Pushed by hand through a leg's connecting arm into a crank gear, this pin lets the arm turn full circles and can be pulled out again; 800,000 are needed a year for a toy robot. From the gear's face, the socket is a 3.5 mm bore with three crush ribs that leave 3.24 mm, 5.6 mm deep to the gear's middle, where both are 0.12 mm narrower, and open beyond for as much again, and the arm's eye, 5.2 mm in bore and 3 mm thick, starts 0.2 mm above. Other parts pass 10 mm beyond the arm's outer face and 6 mm from the pin's axis; a blocked leg loads the arm with 15 N, and the same kit holds plain 5 mm pegs that must not be confused with this one.

The arm turns endlessly, so nothing on the pin may lock or unlock by turning. It is a plain stepped ABS pin, moulded upright.

The journal is 5 mm thick and 3.4 long. Its shoulder stops on the gear, so however hard the child pushes, the arm keeps 0.4 mm of end play. Below it a 3.4 mm shank crushes the ribs as far as the gear's middle and goes home with about 22 N. The blocked leg bends the shank where it enters the gear: 15 N × 1.7 mm / 3.9 mm³ = 7 MPa.

A tapered nose, 3 mm longer, finds the socket through the arm. It also makes the pin visibly long and stepped beside the plain 5 mm pegs, which are too thick for this socket.

A 9 mm flange keeps the arm on. The finger tab above it is 7 mm wide and gives a grip for pulling. The head ends 9.6 mm from the arm, just inside the free space.

The model, in build123d:

```python
"""Crank pin. z = 0 is the underside of its flange, 3.4 mm above the gear's face. The journal's shoulder stops on the gear. The shank is gripped as far as the gear's middle, and its nose finds the socket."""

import math
from build123d import *

DRAFT, FIT_DRAFT = 1, 0.6  # on the finger tab; on the journal and the shank
PLAY = 0.2  # running clearance, on a diameter or between two faces
LEAD_IN = 0.3
HUB_T = 3
EDGE_R = 0.5
STUD_NECK = HUB_T + 2 * PLAY
PAD_TOP = 5.6
FLANGE_D, FLANGE_T, COLLAR_D, COLLAR_H, COLLAR_WALL = 9, 1.2, 7.6, 2, 1
TAB_W, TAB_T, TAB_TOP, TAB_R = 7, 2, 9.4, 2.5
CRANK_JOURNAL_D, CRANK_PIN_D, CRANK_PIN_NOSE = 5, 3.4, (2.6, 3)  # the crank pin is long and stepped


def lean(height, angle=DRAFT):
    """How far a drafted wall leans over this height."""
    return height * math.tan(math.radians(angle))


def peg_head():
    """Flange on z = 0, with a collar and finger tab above."""
    collar_top, cup = FLANGE_T + COLLAR_H, COLLAR_D / 2 - COLLAR_WALL
    with BuildPart() as head:
        with BuildSketch(Plane.XZ):
            Polygon((0, 0), (FLANGE_D / 2, 0), (FLANGE_D / 2, FLANGE_T - LEAD_IN), (FLANGE_D / 2 - LEAD_IN, FLANGE_T),
                    (COLLAR_D / 2, FLANGE_T), (COLLAR_D / 2 - 0.1, collar_top), (cup, collar_top), (cup - 0.1, FLANGE_T), (0, FLANGE_T), align=None)
        revolve(axis=Axis.Z)
        add(finger_tab())
    return head.part


def finger_tab():
    with BuildPart() as tab:
        with BuildSketch(Plane.XY.offset(FLANGE_T)):
            Rectangle(TAB_W, TAB_T)
        extrude(amount=TAB_TOP - FLANGE_T, taper=DRAFT)
        fillet(tab.edges().group_by(Axis.Z)[-1].filter_by(Axis.Y), TAB_R)
        fillet([edge for edge in tab.edges() if abs(edge.center().Y) > 0.1 and edge.center().Z > FLANGE_T + 0.1], EDGE_R)
    return tab.part


(nose_d, nose), grip_end = CRANK_PIN_NOSE, STUD_NECK + PAD_TOP
with BuildPart() as pin:
    add(peg_head())
    with BuildSketch(Plane.XZ):
        Polygon((0, -grip_end - nose), (nose_d / 2, -grip_end - nose), (CRANK_PIN_D / 2 - lean(PAD_TOP, FIT_DRAFT), -grip_end), (CRANK_PIN_D / 2, -STUD_NECK),
                (CRANK_JOURNAL_D / 2 - lean(STUD_NECK, FIT_DRAFT), -STUD_NECK), (CRANK_JOURNAL_D / 2, 0), (0, 0), align=None)
    revolve(axis=Axis.Z)

result = pin.part
```
